Two 3 mm rods must be joined into one ball link here, at the top of an A-shaped link that pushes and pulls a tilting plate with up to 37 N within 10° of tilt, and with about 120 N if the servo that drives it stalls at the top of its travel. Measured from the middle of the face on which the ball link's 5.4 mm end seats, an M3 stud, 16 mm long, stands 8 mm proud; the rods' ends stop 14.8 mm below that face, 5.6 mm to each side, and the rods spread downward at 8.2° from the centreline. Each rod has a groove, 3 mm wide and 2.3 mm in diameter, centred 4.5 mm from its end, for a locking screw; the part goes on last, over both rods at once, and 600 a year are needed.

Two leaning pockets, a stud and two cross screws meet in one small block. At 600 a year, printing it in PA12 powder gives the angled pockets without drilling jigs or a mould.

The body tapers from 23 x 9.5 mm at the foot to 10.5 x 10 mm at the top, over 24 mm, and so follows the rods inward. Each 3.4 mm pocket follows its rod and ends where the rod seats, so push goes straight into the nylon. Because the rods spread, a plain pair of pockets would jam as the block slides on. They are therefore widened inward, with coned mouths.

Screw threads cut in nylon would wear each time a screw is loosened, so 4 mm holes take heat-set M3 inserts: one at the top for the stud, and one across each rod, in line with its groove. Outside each cross hole about 2 mm of nylon remains near the rod, but almost none at the mouth, where the edge is rounded; the inserts' hold is to be tested.

The model, in build123d:

```python
"""Coupler. Gathers two pushrods into the stud of the upper ball link; it goes on last, over both rods at once.
z = 0 is the foot, where the rods enter; the ball link seats on the top face, at z = 24."""

import math
from build123d import *

M3 = 3
M3_CLEAR = 3.4
LOCK_NUT_H = 4
STUD_L = 16
LEAD_IN, END_CHAMFER = 0.3, 0.5
SHEET = 2
FOOT_H = 7
BASE_TOP = FOOT_H + SHEET
UP = Vector(0, 0, 1)
SHAFT_OUT, SHAFT_HEIGHT = 40, 13  # from the post, and above the base
SHAFT_Z = BASE_TOP + SHAFT_HEIGHT
CRANK_L = 34
CRANK_RISE = 8  # degrees above level when the plate is level
PIN_OUT = SHAFT_OUT + CRANK_L * math.cos(math.radians(CRANK_RISE))
PIN_Z = SHAFT_Z + CRANK_L * math.sin(math.radians(CRANK_RISE))
BUSH_W = 4
POST_L = 83
STUB_L = 22
JOINT_L, JOINT_SOCKET = 23, 6
SOCKET_FLOOR = JOINT_L / 2 - JOINT_SOCKET  # from the joint's centre
PIVOT_Z = BASE_TOP + POST_L + SOCKET_FLOOR
PLATE_UNDER = PIVOT_Z + SOCKET_FLOOR + STUB_L
LEVER = 74  # from the post to each upper ball
EAR_DROP = 11
EAR_BALL_Z = PLATE_UNDER - EAR_DROP
LINK_L = 24
LOWER_BALL_W = 5
LINK_ENGAGED = 8  # leaves 2 each way to level the plate, by half turns of the links
LEG_AT = BUSH_W / 2 + 2 * LOCK_NUT_H + LOWER_BALL_W / 2
FRAME_L = math.hypot(LEVER - PIN_OUT, EAR_BALL_Z - PIN_Z)
LEG_LEAN = math.degrees(math.atan2(LEG_AT, FRAME_L))
ROD_L = 33
GROOVE_FROM_END = 4.5
COUPLER_H, COUPLER_TOP, COUPLER_TOP_T, COUPLER_TOP_R, COUPLER_FOOT_T, COUPLER_FOOT_R = 24, 10.5, 10, 4.5, 9.5, 3
COUPLER_FOOT = 23
INSERT_D = 4
INSERT_L = 6
INSERT_SUNK = 0.4
BORE_SPARE = 1
COUPLER_AT = FRAME_L - LINK_L - COUPLER_H
ROD_FROM = LINK_L - LINK_ENGAGED  # along the leg, from its ball
STUD_BORE_L = STUD_L - LINK_ENGAGED + BORE_SPARE
LOW = (Align.CENTER, Align.CENTER, Align.MIN)
HIGH = (Align.CENTER, Align.CENTER, Align.MAX)
LEG_PLACES = [Pos(0, s * LEG_AT, 0) * Rot(s * LEG_LEAN, 0, 0) for s in (-1, 1)]
ROD_SEATS = [Pos(0, 0, -COUPLER_AT) * leg * Pos(0, 0, ROD_FROM + ROD_L) for leg in LEG_PLACES]
ROD_LOCKS = [seat * Pos(0, 0, -GROOVE_FROM_END) * Rot(0, 90, 0) for seat in ROD_SEATS]

with BuildPart() as coupler:
    with BuildSketch():
        RectangleRounded(COUPLER_FOOT_T, COUPLER_FOOT, COUPLER_FOOT_R)
    with BuildSketch(Plane.XY.offset(COUPLER_H)):
        RectangleRounded(COUPLER_TOP_T, COUPLER_TOP, COUPLER_TOP_R)
    loft(ruled=True)
    chamfer(coupler.faces().sort_by(Axis.Z)[0].edges(), END_CHAMFER)
    with Locations(*ROD_SEATS):  # each pocket follows its rod, and is widened inward so that both rods enter at once
        Cylinder(M3_CLEAR / 2, COUPLER_H, align=HIGH, mode=Mode.SUBTRACT)
    with Locations(*[seat.position - UP * LEAD_IN for seat in ROD_SEATS]):
        Cylinder(M3_CLEAR / 2, COUPLER_H, align=HIGH, mode=Mode.SUBTRACT)
    with Locations(*[(0, seat.position.Y, 0) for seat in ROD_SEATS]):
        Cone(M3_CLEAR / 2 + 2 * END_CHAMFER, M3 / 2, 2 * END_CHAMFER + (M3_CLEAR - M3) / 2, align=LOW, mode=Mode.SUBTRACT)
    with Locations(*ROD_LOCKS):
        Cylinder(INSERT_D / 2, COUPLER_TOP_T, align=LOW, mode=Mode.SUBTRACT)
    with Locations((0, 0, COUPLER_H)):
        Hole(INSERT_D / 2, INSERT_SUNK + INSERT_L + BORE_SPARE)
        Hole(M3_CLEAR / 2, STUD_BORE_L)

result = coupler.part
```
